One side of a robot's forearm holds a belt drive that has to be shut off from weld spatter. Positions are x along the forearm and z up, from one datum on its side face. The face slants upward from x 198 to 688. Its outline has corners at (198, −3), (198, −85), (350, −85), (605, −47), (688, −47), (688, 55) and (380, 14), rounded to radii of 30, 36, 400, 100, 46, 46 and 400 mm, so it lies between z −85 and 48.5. It has M4 threads, 8 mm deep, at (205, −44), (312, −78), (420, −67.5), (512, −54), (596, −41.5), (660, −35.5), (678, 18), (596, 35.5), (501, 23), (410, 11) and (303, 0). A pulley 41.4 mm across at (331, −49) stands 8.3 mm proud of the face, and one 32 mm across with its belt, at (640, 0), stands 7.5 mm proud. The cover should add little width, since the arm works between fixtures, and it gets knocked. 3,000 a year.

A shallow shell half a metre long, wanted 3,000 times a year, suits pressure die casting, so I use A380. Walls and roof are 3 mm. The cover stands 12 mm high, which leaves 9 mm inside and 0.7 mm over the larger pulley. That is tight, so the rim is skimmed flat after casting. The casting has 0.5 mm on the rim for this: it is 12.5 mm high, and is skimmed back to 12 mm. Cast at 12 mm, it would lose up to 0.5 mm of the 0.7 mm to the skim.

The sides lean 8°, so the casting leaves its die easily.

Each screw stands in a scallop that opens to the edge. The seat there is 3.5 mm thick, so an M4 × 10 screw enters its thread by 6.5 mm, and its head ends at 7.5 mm, below the cover's top. The scallops are open upward and outward, so the die needs no slides. Inside, the wall follows each scallop.

The part in build123d (millimetres):

```python
"""Right cover. x runs along the forearm as in the brief, y is the brief's z, and z points out from the side face, which is at 0."""

import math
from dataclasses import dataclass
from functools import cache
from build123d import *
from build123d import draft as draft_faces

STOCK = 2  # usual allowance on machined castings
RIM_STOCK = 0.5  # this cover's rim needs only so much
LEAD_IN = 0.5
PITCH = {2.5: 0.45, 3: 0.5, 4: 0.7, 5: 0.8, 6: 1, 8: 1.25, 10: 1.5, 12: 1.75, 16: 2, 24: 1.5}
CLEAR = {2.5: 2.9, 3: 3.4, 4: 4.5, 5: 5.5, 6: 6.6, 8: 9, 10: 11, 12: 13.5, 16: 18}


def polar(r, angle):
    return r * math.cos(math.radians(angle)), r * math.sin(math.radians(angle))


COVER_H, COVER_WALL, COVER_SEAT, COVER_DRAFT, SCALLOP_R = 12, 3, 3.5, 8, 5.5
FOREARM_SIDE = [(198, -3, 30), (198, -85, 36), (350, -85, 400), (605, -47, 100), (688, -47, 46), (688, 55, 46), (380, 14, 400)]
COVER_SCREWS = [(205, -44), (312, -78), (420, -67.5), (512, -54), (596, -41.5), (660, -35.5), (678, 18), (596, 35.5), (501, 23),
                (410, 11), (303, 0)]
WAYS = {"+X": ((1, 0, 0), (0, 1, 0)), "-X": ((-1, 0, 0), (0, 1, 0)), "+Y": ((0, 1, 0), (1, 0, 0)),
        "-Y": ((0, -1, 0), (1, 0, 0)), "+Z": ((0, 0, 1), (1, 0, 0)), "-Z": ((0, 0, -1), (1, 0, 0))}
UP = (Align.CENTER, Align.CENTER, Align.MIN)


def facing(way, x=0, y=0, z=0):
    """The plane through a point that looks along a named way, or that leans so many degrees from +z toward +x."""
    out, along = WAYS.get(way) or ((polar(1, way)[1], 0, polar(1, way)[0]), (0, 1, 0))
    return Plane((x, y, z), x_dir=along, z_dir=out)


def upright(plane, points):
    """Points given as seen from the front, in the coordinates of a plane that may see them from behind."""
    sign = 1 if sum(plane.y_dir) > 0 else -1
    return [(p[0], sign * p[1], *p[2:]) for p in points]


def outline(corners):
    """A sketch through corners (u, v, radius)."""
    area = sum(a[0] * b[1] - b[0] * a[1] for a, b in zip(corners, [*corners[1:], corners[0]]))
    with BuildSketch() as sketch:
        Polygon(*[c[:2] for c in corners[::1 if area > 0 else -1]], align=None)
        for u, v, radius in corners:
            if radius:
                fillet(sketch.vertices().sort_by_distance((u, v, 0))[0], radius)
    return sketch.sketch


def oblong(u0, u1, v0, v1, radius):
    return [(u0, v0, radius), (u1, v0, radius), (u1, v1, radius), (u0, v1, radius)]


def slab(plane, corners, height, edge=0, draft=0, foot=0, parting=None):
    """An outline raised from a plane, with radii on its far edge and at its foot. Its sides have draft from that plane,
    or its two ends from a parting."""
    with BuildPart() as part:
        extrude(plane * outline(upright(plane, corners)), height, dir=plane.z_dir)
        if draft:
            ends = part.faces().filter_by(plane)
            draft_faces(ends if parting else part.faces() - ends, parting or plane, draft)
        for radius, end in ((edge, -1), (foot, 0)):
            if radius:
                fillet(part.faces().sort_by(Axis(plane.origin, plane.z_dir))[end].edges(), radius)
    return part.part


def turned(profile, plane=Plane.XY):
    """A profile of (radius, height) or (radius, height, corner radius), revolved about the plane's normal."""
    with BuildPart() as part:
        revolve(plane * (Plane.XZ * outline([(*p, 0)[:3] for p in profile])), Axis(plane.origin, plane.z_dir))
    return part.part


@dataclass
class Cut:
    """A machined feature. Its plane looks out of the metal; rise is how much metal may stand above that plane."""

    kind: str
    name: str
    plane: Plane
    d: float
    depth: float
    points: list
    rise: float = 0
    fit: bool = False
    cored: bool = False
    size: tuple = ()
    drilled: float = 0

    @property
    def drill_depth(self):
        return self.drilled or self.depth + (3 * PITCH[self.d] if self.kind == "tap" else 1.5 * (self.kind == "drill" and self.fit))

    @property
    def drill_d(self):
        return self.d - (PITCH[self.d] if self.kind == "tap" else 0.3 * self.fit)

    def places(self, above=0):
        return [self.plane.location * Pos(u, v, above) for u, v in self.points]


def flat(name, plane, w, h, cutter=20, rise=STOCK + 1, points=((0, 0),)):
    """A face milled over w by h."""
    return Cut("flat", name, plane, cutter, 0, upright(plane, points), rise, size=(w, h))


def table(*cuts):
    return {cut.name: cut for cut in cuts}


def slot_room(cut):
    (u, v), = cut.points
    with BuildPart() as part:
        with BuildSketch(Plane.XY.offset(-LEAD_IN)) as section:
            SlotOverall(*cut.size, rotation=math.degrees(math.atan2(v, u)))
        extrude(amount=LEAD_IN - cut.depth)
        extrude(section.sketch, LEAD_IN, taper=-45)
    return part.part


def machine(cuts):
    """Takes a table of features off the part that is being built: each face by itself, and the seats and holes of a side together."""
    batches = {}
    for cut in cuts.values():
        r = cut.d / 2
        if cut.kind == "flat":
            w, h = cut.size
            tool = slab(Plane.XY, oblong(-w / 2, w / 2, -h / 2, h / 2, r), cut.rise)
        elif cut.kind == "slot":
            tool = slot_room(cut)
        else:
            wall = [(r, -cut.depth), (r, cut.rise)]
            if cut.fit:
                wall = [(r, -cut.depth), (r, -LEAD_IN), (r + LEAD_IN, 0)]
            floor = [(0, -cut.depth)]
            if cut.drill_depth > cut.depth:
                core = cut.drill_d / 2
                floor = [(0, -cut.drill_depth), (core, -cut.drill_depth), (core, -cut.depth)]
            tool = turned([*floor, *wall, (0, wall[-1][1])])
        batch = cut.name if cut.kind == "flat" else tuple(round(v) for v in cut.plane.z_dir)
        batches.setdefault(batch, []).extend(place * tool for place in cut.places())
    for tools in batches.values():
        add(tools, mode=Mode.SUBTRACT)


def finished(blank, cuts, *rooms):
    """A blank less its cored rooms and its machined features."""
    with BuildPart() as part:
        add(blank)
        for room in rooms:
            add(room, mode=Mode.SUBTRACT)
        machine(cuts)
    return part.part


def inset(corners, by):
    """The corners of an outline that lies so far inside a counter-clockwise one."""
    moved = []
    for a, b, c in zip([corners[-1], *corners], corners, [*corners[1:], corners[0]]):
        before, after = (Vector(b[:2]) - Vector(a[:2])).normalized(), (Vector(c[:2]) - Vector(b[:2])).normalized()
        shift = Vector(0, 0, 1).cross(before + after) * (by / (1 + before.dot(after)))
        moved.append((b[0] + shift.X, b[1] + shift.Y, b[2] - by * math.copysign(1, before.cross(after).Z)))
    return moved


@cache
def cover_outside():
    """A side cover's casting as it lies on the bench, with a scallop round each screw head."""
    rim, r = outline(FOREARM_SIDE).wire(), SCALLOP_R
    with BuildPart() as part:
        add(slab(Plane.XY, FOREARM_SIDE, COVER_H + RIM_STOCK, 4, COVER_DRAFT))
        for screw in map(Vector, COVER_SCREWS):
            seat = Plane(screw, x_dir=rim.closest_points(screw)[0] - screw, z_dir=(0, 0, 1)).offset(COVER_SEAT + RIM_STOCK)
            add(slab(seat, oblong(-r, 3 * r, -r, r, r - 0.5), COVER_H, draft=-COVER_DRAFT, foot=1), mode=Mode.SUBTRACT)
        with Locations(*COVER_SCREWS):
            Cone(CLEAR[4] / 2, CLEAR[4] / 2 + 0.25, COVER_SEAT + RIM_STOCK, align=UP, mode=Mode.SUBTRACT)
    return part.part


@cache
def cover_inside():
    with BuildPart() as part:
        with BuildSketch():
            add(outline(inset(FOREARM_SIDE, COVER_WALL + 3)))
            with Locations(*COVER_SCREWS):
                Circle(SCALLOP_R + COVER_WALL + 2.5, mode=Mode.SUBTRACT)
            offset(amount=3)
        extrude(amount=COVER_H - COVER_WALL + RIM_STOCK)
        draft_faces([f for f in part.faces() if abs(f.normal_at().Z) < 0.01], Plane.XY, COVER_DRAFT)
        fillet(part.faces().sort_by(Axis.Z)[-1].edges(), 1.2)
    return part.part


COVER_CUTS = table(flat("joint face", facing("-Z", 443), 560, 220, 50, rise=RIM_STOCK + 1))
CAST_RIM = Pos(0, 0, -RIM_STOCK)  # the casting's rim lies so far under the joint face

result = finished(CAST_RIM * cover_outside(), COVER_CUTS, CAST_RIM * cover_inside())
```
